This is the frame of a linear axis, 572 mm long between two end caps. Heights are from its foot, widths from its middle.

- Two 15 mm guide rails, 570 mm long, sit at ±35.5 on seats 29.5 high. Each has ten M4 screws at 60 mm pitch, entering 9.7 mm.
- Guide blocks reach out to ±52.5. Between the rails travels a nut flange 40 wide that reaches down to 20.
- Carriage wings pass outside ±54, 63.5 high. Within ±54 the carriage's plate lies on the blocks, 53.5 high.
- Each cap takes four M5 screws at (±58, 46) and (±52.5, 12.5), entering up to 14.4 mm, and two 4 mm dowels at (±31.5, 22). The caps carry the screw's bearings, so they must line up with the rails.
- Customers use size 5 slot nuts, M6 screws from below, clamps that grip a groove along each side of the foot, and switches for size 8 slots that sense a magnet 58.3 high.

The carriage brings 8090 N down or 6800 N sideways. We need 3,000 a year.

The section is constant and full of slots, and 3,000 a year pays for a die, so I extrude it in 6063-T6, saw it and anodise it. The T-slots, switch slots and two hollow chambers then need no cutting.

Only the foot, the ends and the rail grooves are milled. Each groove is 15.1 mm wide, and the rail lies against its outer shoulder, 2.5 mm high. Ends and grooves are cut in one clamping, and the end holes are drilled from a jig in the grooves, those for the dowels then reamed to 3.98 mm for a press fit, so the caps follow the rails.

The channel is 50 mm wide with its floor at 10, which leaves the nut flange 5 mm at each side and 10 mm below. The side walls start at 53.6, 1.1 mm outside the blocks, and stop at 61.5, 2 mm under the wings. Above 54 they stand back to 56.5, 2.5 mm outside the carriage's plate. Ten M6 threads, 12 mm deep, take screws from below.

CAD program (FreeCAD, mm):

```python
"""Profile. Built about its middle."""

import math
import FreeCAD as App
import Part
from FreeCAD import Vector

STROKE = 400
CARRIAGE_L = 135
END_GAP = 18.5
PROFILE_L = STROKE + CARRIAGE_L + 2 * END_GAP
SIDES = (-1, 1)
PITCH = {2.5: 0.45, 4: 0.7, 5: 0.8, 6: 1.0, 8: 1.0, 12: 1.0}  # M8 and M12 are fine threads
RAIL_X = 35.5
RAIL_SEAT_Z = 29.5
RAIL_W = 15
RAIL_PITCH, RAIL_HOLES = 60, 10
RAIL_HOLE_YS = [(k - (RAIL_HOLES - 1) / 2) * RAIL_PITCH for k in range(RAIL_HOLES)]
FOOT_X, WALL_X, WALL_Z = 60, 65, 61.5
WAIST_Z = 22
LIP_INNER_X = 56.5
WALL_INNER_X = 53.6
SENSOR_SLOT_Z = 56.8
SIDE_SLOT_Z = 34.3
FOOT_SLOT_X = 40
T_SLOT = [(2.6, 0, 0.5), (2.6, 1.8, 0.4), (5.2, 1.8, 0.5), (5.2, 4, 0.8), (2.9, 6.4, 0.8)]  # for slot nuts of size 5: across, deep, radius
SENSOR_SLOT = [(2.55, 0, 0.4), (2.55, 1.7, 0.4), (3.2, 2.3, 0.4), (3.2, 4.8, 0.8)]  # for proximity switches of slot size 8
CLAMP_GROOVE = [(FOOT_X, 3.4, 0.6), (57, 4.4, 0.6), (57, 8.3, 0.6), (FOOT_X, 8.3, 0.4)]
CHANNEL_X, FLOOR_Z = 25, 10
SHOULDER_H, SEAT_PLAY = 2.5, 0.1  # each rail lies in a groove, against its outer shoulder
SEAT_OUTER_X = 46.5
GUTTER_Z = 26
CHAMBER = [(43, 9.5, 1.5), (47, 9.5, 1.5), (47, 17.5, 2), (56, 17.5, 1.5), (56, 22.5, 1.5), (43, 22.5, 1.5)]
CAP_SCREWS = [(side * x, z) for x, z in ((58, 46), (52.5, 12.5)) for side in SIDES]
CAP_THREAD = 16
DOWELS = [(side * 31.5, 22) for side in SIDES]
DOWEL_IN_PROFILE = 7
DOWEL_PRESS_D = 3.98
RAIL_THREAD = 11
FOOT_HOLE_X, FOOT_HOLE_PITCH, FOOT_THREAD = 29, 120, 12  # ten M6 for direct bolting from below
FOOT_HOLES = [(side * FOOT_HOLE_X, side * k * FOOT_HOLE_PITCH) for side in SIDES for k in range(-2, 3)]


def both_sides(half):
    """Corners of the right half, from the bottom up, completed by their mirror image."""
    return half + [(-x, *rest) for x, *rest in reversed(half) if x]


def rounding(before, corner, after):
    """Start, middle and end of the arc at a corner (x, z, radius); a sharp corner is one point."""
    at, radius = Vector(corner[0], 0, corner[1]), corner[2] if len(corner) > 2 else 0
    if not radius:
        return [at]
    back = (Vector(before[0], 0, before[1]) - at).normalize()
    ahead = (Vector(after[0], 0, after[1]) - at).normalize()
    half = back.getAngle(ahead) / 2
    reach = radius / math.tan(half)
    return [at + back * reach, at + (back + ahead).normalize() * (radius / math.sin(half) - radius), at + ahead * reach]


def outline(corners):
    """A face in the XZ plane from corners (x, z) or (x, z, radius)."""
    turns = [rounding(corners[k - 1], c, corners[(k + 1) % len(corners)]) for k, c in enumerate(corners)]
    edges = []
    for last, turn in zip(turns[-1:] + turns, turns):
        edges.append(Part.LineSegment(last[-1], turn[0]).toShape())
        if len(turn) == 3:
            edges.append(Part.Arc(*turn).toShape())
    return Part.Face(Part.Wire(edges))


def extruded(corners):
    """A bar of that section over the whole length of the profile."""
    face = outline(corners)
    face.translate(Vector(0, -PROFILE_L / 2, 0))
    return face.extrude(Vector(0, PROFILE_L, 0))


def turned(points):
    """A solid of revolution about z from its (radius, z) corners."""
    return outline(points).revolve(Vector(0, 0, 0), Vector(0, 0, 1), 360)


def point_of(d):
    """Length of a 118 degree drill's point."""
    return d / 2 / math.tan(math.radians(59))


def drilled(d, depth, lead):
    """Cutter for a blind hole that runs from z = 0 down."""
    return turned([(0, 0), (d / 2 + lead, 0), (d / 2, -lead), (d / 2, -depth), (0, -depth - point_of(d))])


def core_depth(d, thread):
    """Depth of the core hole for a thread of that length."""
    return thread + 3 * PITCH[d]


def tapped(d, thread):
    """Cutter for a blind tapped hole with its core hole and lead-in."""
    core, depth = d - PITCH[d], core_depth(d, thread)
    return turned([(0, 0), (d / 2 + 0.15, 0), (d / 2, -0.15), (d / 2, -thread), (core / 2, -thread), (core / 2, -depth), (0, -depth - point_of(core))])


def facing(at, normal):
    """The place on a face whose z points out of the metal."""
    return App.Placement(Vector(*at), App.Rotation(Vector(0, 0, 1), Vector(*normal)))


def profile_corners():
    """The finished section."""
    def slot(shape):
        return [(-a, deep, r) for a, deep, r in shape] + list(reversed(shape))

    inner_x, outer_x = RAIL_X - RAIL_W / 2 - SEAT_PLAY, RAIL_X + RAIL_W / 2
    top_z = RAIL_SEAT_Z + SHOULDER_H
    return both_sides([
        *[(FOOT_SLOT_X + a, deep, r) for a, deep, r in slot(T_SLOT)],
        (FOOT_X, 0, 1.5), *CLAMP_GROOVE, (FOOT_X, WAIST_Z, 9), (WALL_X, WAIST_Z + WALL_X - FOOT_X, 3),
        *[(WALL_X - deep, SIDE_SLOT_Z + a, r) for a, deep, r in slot(T_SLOT)],
        *[(WALL_X - deep, SENSOR_SLOT_Z + a, r) for a, deep, r in slot(SENSOR_SLOT)],
        (WALL_X, WALL_Z, 1.5), (LIP_INNER_X, WALL_Z, 0.5), (LIP_INNER_X, 54, 1), (WALL_INNER_X, 51.5, 1),
        (WALL_INNER_X, GUTTER_Z, 2), (SEAT_OUTER_X, GUTTER_Z, 2), (SEAT_OUTER_X, top_z, 1), (outer_x, top_z), (outer_x, RAIL_SEAT_Z),
        (inner_x, RAIL_SEAT_Z), (inner_x, top_z), (CHANNEL_X, top_z, 1), (CHANNEL_X, FLOOR_Z + 5, 3), (CHANNEL_X - 5, FLOOR_Z, 3)])


def profile_chambers():
    return [[(side * x, z, r) for x, z, r in CHAMBER] for side in SIDES]


profile = extruded(profile_corners())
cutters = [extruded(chamber) for chamber in profile_chambers()]

rail_hole = tapped(4, RAIL_THREAD)
cutters += [rail_hole.translated(Vector(side * RAIL_X, y, RAIL_SEAT_Z)) for side in SIDES for y in RAIL_HOLE_YS]

foot_hole = tapped(6, FOOT_THREAD)
cutters += [foot_hole.transformed(facing((x, y, 0), (0, 0, -1)).toMatrix()) for x, y in FOOT_HOLES]

cap_hole = tapped(5, CAP_THREAD)
dowel_hole = drilled(DOWEL_PRESS_D, DOWEL_IN_PROFILE, 0.3)
for hole, places in ((cap_hole, CAP_SCREWS), (dowel_hole, DOWELS)):
    for end in SIDES:
        for x, z in places:
            cutters.append(hole.transformed(facing((x, end * PROFILE_L / 2, z), (0, end, 0)).toMatrix()))

result = profile.cut(cutters).removeSplitter()
Part.show(result)
```
